- Air inlet in the underside of a delivery robot's head. Air rises past a 6 W computer and leaves through 18 holes of 6 mm at the top; the inlet shouldn't be tighter than that.
- Seat: a rebate in the head's underside, 104.3 x 36.3 mm with fully round ends and 1.5 mm deep. The opening behind it is 99 x 26 mm, also with round ends, on the same centre. The middle of the rebate's front long side has a notch 7 mm long and 0.55 mm deep, as room for the vestige of a moulding gate.
- The face should lie flush with the head; small relief is fine.
- No opening wider than 2 mm, to keep fingers and cutlery out.
- Load: a fingertip, 20 N. Wiped with damp cloths, steam from hot dishes below.
- Needed: 3,000 a year.

The outlet has 18 x 28.3 = 509 mm² of holes, so that is the area to beat with openings of 2 mm at most.

The plate is 104 x 36 mm and 1.5 mm thick, filling the rebate flush with 0.15 mm of play all round. A field of 20 x 8 round holes, 1.6 mm wide at 3 mm pitch, gives 322 mm². The round ends would be wasted on a square grid, so each gets three curved slots 2 mm wide, for another 210 mm². Together that is about 530 mm², all of it over the opening.

Outside the opening a plain border remains, 5 mm along the sides and 2.5 mm at the tips, where the grille is bonded in. The span between those long borders is only 26 mm, short enough for a fingertip.

ABS, moulded flat, fills the 1.4 mm webs between the holes. The gate sits in the middle of one long edge, which goes to the notch: there its vestige has 0.7 mm of room, where the play alone would leave 0.15 mm. Two chevrons stand 0.5 mm proud of the face.

The part in build123d (millimetres):

```python
"""Chin grille, drawn upside down: z = 0 is its outer face, and z points out of the head, which is downward once fitted."""

import math
from build123d import *

GRILLE_W = 36
CHIN_GRILLE_L = 104
GRILLE_T = 1.5
GRILLE_PITCH, GRILLE_HOLE = 3, 1.6
SPEAKER_MOUTH = 26


def rounded(*corners):
    """A face from corners (x, y) or (x, y, radius)."""
    points, runs = [Vector(c[0], c[1]) for c in corners], []
    for k, (corner, p) in enumerate(zip(corners, points)):
        a, b = (points[k - 1] - p).normalized(), (points[(k + 1) % len(points)] - p).normalized()
        half, r = math.radians(a.get_angle(b)) / 2, corner[2] if len(corner) > 2 else 0
        runs.append([p + a * (r / math.tan(half)), p + (a + b).normalized() * (r / math.sin(half) - r), p + b * (r / math.tan(half))] if r else [p])
    edges = []
    for run, following in zip(runs, runs[1:] + runs[:1]):
        edges += [Edge.make_three_point_arc(*run)] if len(run) > 1 else []
        edges += [Edge.make_line(run[-1], following[0])] if (run[-1] - following[0]).length > 1e-6 else []
    face = Face(Wire(edges))
    return face if face.normal_at().Z > 0 else -face


length = CHIN_GRILLE_L

with BuildPart() as plate:
    with BuildSketch():
        SlotOverall(length, GRILLE_W)
        for turn in (0, 180):
            for r in (5.5, 9.5, 13.5):
                SlotArc(Rot(0, 0, turn) * Pos(length / 2 - GRILLE_W / 2, 0) * Edge.make_circle(r, start_angle=-48, end_angle=48), 2, mode=Mode.SUBTRACT)
        with GridLocations(GRILLE_PITCH, GRILLE_PITCH, (length - GRILLE_W - 8) // GRILLE_PITCH, (SPEAKER_MOUTH - 2) // GRILLE_PITCH):
            Circle(GRILLE_HOLE / 2, mode=Mode.SUBTRACT)
    extrude(amount=-GRILLE_T)
    with BuildSketch():
        x = length / 2 - GRILLE_W / 2 - 1.5
        for turn in (0, 180):
            add(Rot(0, 0, turn) * rounded((x, 0), (x + 7, 14.5), (x + 5.4, 15.2), (x - 2, 0), (x + 5.4, -15.2), (x + 7, -14.5)))
    extrude(amount=0.5)

result = plate.part
```
